This link rocks on a robot's elbow axis and joins two levelling rods, whose pivots lie 295 mm ahead of the hub, 35 degrees above level, and 405 behind, 23 above. From its middle plane, with the rods at -60 and their eyes' near faces at -30, the hub takes two taper bearings 75 mm outside and 20 wide, with outer ends at -38 and +26, a seal 75 outside and 8 wide at -47 to -39, an M6 grease plug from below, and a cap with six M5 screws on an 86 circle; each rod pin's 70 mm flange seats at -3, with a 26 spigot 16 long, six M8 threads on a 54 circle and, midway between two of them, a 5 mm dowel that stands out 5. In a run-on a 50 mm buffer strikes it 94 behind and 142 above the hub, at -56, on a face leaning back 19 degrees, with 19 kN at a lever of 165, and the rear rod holds it with up to 14.6 kN; 200 a year.

Normal rod forces are small; the run-on shapes this piece. The blow enters behind the hub and leaves through the rear pivot, so the rear arm needs most of the metal.

I cast it in A356 in sand, which suits 200 a year and keeps the arm light. The body is 46 mm deep. Pockets on both sides leave a 10 mm web, with windows through it. The back pocket ends 58 mm behind the hub, so the rear arm is solid on the side of the blow. A dog stands out there to meet the buffer, and a spine ties the rear arm to the hub.

The hub is 80 long. A shoulder of 68 bore separates the bearings and clears their cages. Each tip has a recess for the pin's flange from the rods' side and a 76 mm recess for the screw heads from the other, with 16 mm between them, the length of the spigot. The hub and both tips are bored from each side, since their spacing keeps the tool level.

CAD program (CadQuery, mm):

```python
"""Crank. X runs to the rear and Y up from the hub's axis; the brief's middle plane is z = 198, and the rods lie toward lower z."""

import math
import cadquery as cq

REAR_CRANK, REAR_CRANK_ANGLE = 405, 23
FRONT_CRANK, FRONT_CRANK_ANGLE = 295, 145
RISE_STOP = 19  # the forearm's rise at which it meets a stop on the crank, 16 degrees before the upper parallelogram is flat
DRAFT, POCKET_DRAFT = 1.5, 8
LEAD_IN = 0.8
SQUEEZE = 0.05
PIN_DOWEL = (5, 10)  # pressed in by half its length
PITCH = {5: 0.8}
CLEARANCE = {8: 9}
DRILL_POINT = 140


def polar(radius, angle, z=0):
    return cq.Vector(radius * math.cos(math.radians(angle)), radius * math.sin(math.radians(angle)), z)


REAR_TIP, FRONT_TIP = polar(REAR_CRANK, REAR_CRANK_ANGLE), polar(FRONT_CRANK, FRONT_CRANK_ANGLE)
HUB_BEARING_OUTER, HUB_BEARING_WIDTH = 75, 20  # tapered roller bearing 32009
RISING_STOP_TIP, RISING_STOP_AHEAD = 90, 43
CRANK_PARTING, CRANK_BACK, CRANK_FACE, CRANK_WEB = 198, 175, 221, 10
TIP_RADIUS, TIP_BACK, TIP_FACE, TIP_RECESS, TIP_SEAT = 47, 171, 224, 76, 211
CRANK_HUB_RADIUS, CRANK_HUB_BACK, CRANK_HUB_FACE, CRANK_ARCH = 53, 150, 230, 88
CRANK_OUTLINE = [(-233, 212), (140, 135, 600), (360, 200), (377, 114), (200, 92, 200), (32, -38), (-31, -42), (-270, 131)]
CRANK_POCKET = [(-188, 191, 8), (140, 124, 600), (322, 177, 10), (322, 120, 10), (196, 103, 200), (62, -1, 5), (48, 34, 30), (0, 66, 55), (-55, 14, 8), (-208, 125, 6), (-184, 160, 40)]
CRANK_WINDOW = [(-203, 124, 5), (-170, 168, 14), (-108, 152, 14), (-106, 54, 4)]
CRANK_DOG, CRANK_DOG_END = [(143, 0, 4), (177, 0, 4), (150, -63, 8), (134, -23, 8)], 125
CRANK_SOLID, CRANK_SPINE, CRANK_SPINE_END = 58, [(28, -38), (108, 24, 8), (92, 66, 14), (30, 30)], CRANK_HUB_BACK + 4
PIN_SPIGOT = 26
PIN_FLANGE = 70
PIN_SUNK = 24
PIN_CIRCLE = 54
CRANK_BEARINGS = (160, 224)
CAGE_ROOM = 68  # bore of all that lies against the cup of a hub bearing, to clear its cage
ELBOW_CAP_CIRCLE = 86


def outline(corners):
    """A sketch from its corners (x, y), or (x, y, radius) where they are rounded."""
    clockwise = sum(a[0] * b[1] - a[1] * b[0] for a, b in zip(corners, corners[1:] + corners[:1])) < 0
    points = [cq.Vector(*c[:2]) for c in (corners[::-1] if clockwise else corners)]
    sketch = cq.Sketch().face(cq.Wire.makePolygon(points, close=True))
    for x, y, radius in (c for c in corners if len(c) == 3):
        sketch = sketch.vertices(cq.selectors.NearestToPointSelector((x, y, 0))).fillet(radius).reset()
    return sketch


def drafted(sketch, z0, z1, edge=0, draft=DRAFT):
    """The sketch at z0, drawn to z1 with draft; edge rounds the far rim."""
    body = cq.Workplane("XY").placeSketch(sketch).extrude(abs(z1 - z0), taper=draft)
    if edge:
        body = body.faces(">Z").edges().fillet(edge)
    if z1 < z0:
        body = body.mirror("XY")
    return body.translate((0, 0, z0))


def parted(sketch, z0, parting, z1, edge=0, draft=DRAFT):
    """A body that narrows both ways from the mould's parting."""
    return drafted(sketch, parting, z0, edge, draft).union(drafted(sketch, parting, z1, edge, draft))


def spun(corners):
    """A solid of revolution from the corners (r, z) of its half section."""
    return cq.Workplane("XZ").polyline(corners).close().revolve(360, (0, 0, 0), (0, 1, 0))


def seat_cutter(d, mouth, floor):
    """A bore round the z axis with a lead-in at its mouth."""
    r, lead = d / 2, math.copysign(LEAD_IN, floor - mouth)
    return spun([(0, mouth), (r + LEAD_IN, mouth), (r, mouth + lead), (r, floor), (0, floor)])


def blind_cutter(d, pilot, mouth, floor, ahead):
    """A tapped or reamed hole; the drill's full diameter goes ahead of the tap or reamer."""
    way = math.copysign(1, floor - mouth)
    end = floor + way * ahead
    point = end + way * pilot / 2 / math.tan(math.radians(DRILL_POINT / 2))
    return spun([(0, mouth), (d / 2, mouth), (d / 2, floor), (pilot / 2, floor), (pilot / 2, end), (0, point)])


# Casting
web = CRANK_WEB / 2
arch = outline(CRANK_POCKET).wires().offset(-3.5, mode="i").reset().circle(CRANK_ARCH, mode="i")
back_pocket = outline(CRANK_POCKET).push([(CRANK_SOLID - 300, 100)]).rect(600, 400, mode="i").reset()

crank = (
    parted(outline(CRANK_OUTLINE), CRANK_BACK, CRANK_PARTING, CRANK_FACE, 2.5)
    .cut(drafted(outline(CRANK_POCKET), CRANK_FACE + 0.5, CRANK_PARTING + web, 0, POCKET_DRAFT))
    .cut(drafted(back_pocket, CRANK_BACK - 0.5, CRANK_PARTING - web, 0, POCKET_DRAFT))
)
for window in (outline(CRANK_WINDOW), arch):
    crank = crank.cut(
        cq.Workplane("XY", origin=(0, 0, CRANK_BACK - 1)).placeSketch(window).extrude(CRANK_FACE - CRANK_BACK + 2)
    )
for tip in (FRONT_TIP, REAR_TIP):
    crank = crank.union(parted(cq.Sketch().circle(TIP_RADIUS), TIP_BACK, CRANK_PARTING, TIP_FACE).translate(tip))
crank = crank.union(parted(cq.Sketch().circle(CRANK_HUB_RADIUS), CRANK_HUB_BACK, CRANK_PARTING, CRANK_HUB_FACE))
dog = (
    drafted(outline(CRANK_DOG), CRANK_PARTING, CRANK_DOG_END, 2)
    .translate((0, -RISING_STOP_AHEAD, 0))
    .rotate((0, 0, 0), (0, 0, 1), RISING_STOP_TIP - RISE_STOP)
)
crank = crank.union(dog).union(drafted(outline(CRANK_SPINE), CRANK_PARTING, CRANK_SPINE_END, 3))

# The seat of a rod pin in each tip, its six screws and its dowel
pin_seat = TIP_BACK + PIN_SUNK
for tip, turn in [(FRONT_TIP, 30), (REAR_TIP, 0)]:
    screws = (
        cq.Workplane("XY", origin=(0, 0, pin_seat))
        .polarArray(PIN_CIRCLE / 2, -turn, 360, 6)
        .circle(CLEARANCE[8] / 2)
        .extrude(TIP_SEAT - pin_seat)
    )
    dowel = blind_cutter(PIN_DOWEL[0], PIN_DOWEL[0] - 0.2, pin_seat, pin_seat + PIN_DOWEL[1] / 2 + 1, 1.5)
    crank = (
        crank.cut(seat_cutter(PIN_FLANGE + 0.4, TIP_BACK, pin_seat).translate(tip))
        .cut(seat_cutter(PIN_SPIGOT, pin_seat, TIP_SEAT).translate(tip))
        .cut(screws.translate(tip))
        .cut(dowel.translate(tip + polar(PIN_CIRCLE / 2, -30 - turn)))
        .cut(seat_cutter(TIP_RECESS, TIP_FACE, TIP_SEAT).translate(tip))
    )

# Hub bearings
tight = HUB_BEARING_OUTER - SQUEEZE
lower_floor, upper_floor = CRANK_BEARINGS[0] + HUB_BEARING_WIDTH, CRANK_BEARINGS[1] - HUB_BEARING_WIDTH
crank = (
    crank.cut(seat_cutter(tight, CRANK_HUB_FACE, upper_floor))
    .cut(seat_cutter(tight, CRANK_HUB_BACK, lower_floor))
    .cut(cq.Workplane("XY", origin=(0, 0, lower_floor)).circle(CAGE_ROOM / 2).extrude(upper_floor - lower_floor))
)

# Taps for the elbow cap
tap = blind_cutter(5, 5 - PITCH[5], CRANK_HUB_FACE, CRANK_HUB_FACE - 14, 3 * PITCH[5])
for angle in range(30, 390, 60):
    crank = crank.cut(tap.translate(polar(ELBOW_CAP_CIRCLE / 2, angle)))

# Tapped hole for the hub's plug
crank = crank.cut(
    cq.Workplane("XZ", origin=(0, 1 - CAGE_ROOM / 2, sum(CRANK_BEARINGS) / 2))
    .circle(6 / 2)
    .extrude(CRANK_HUB_RADIUS + 1 - CAGE_ROOM / 2)
)

result = crank
```
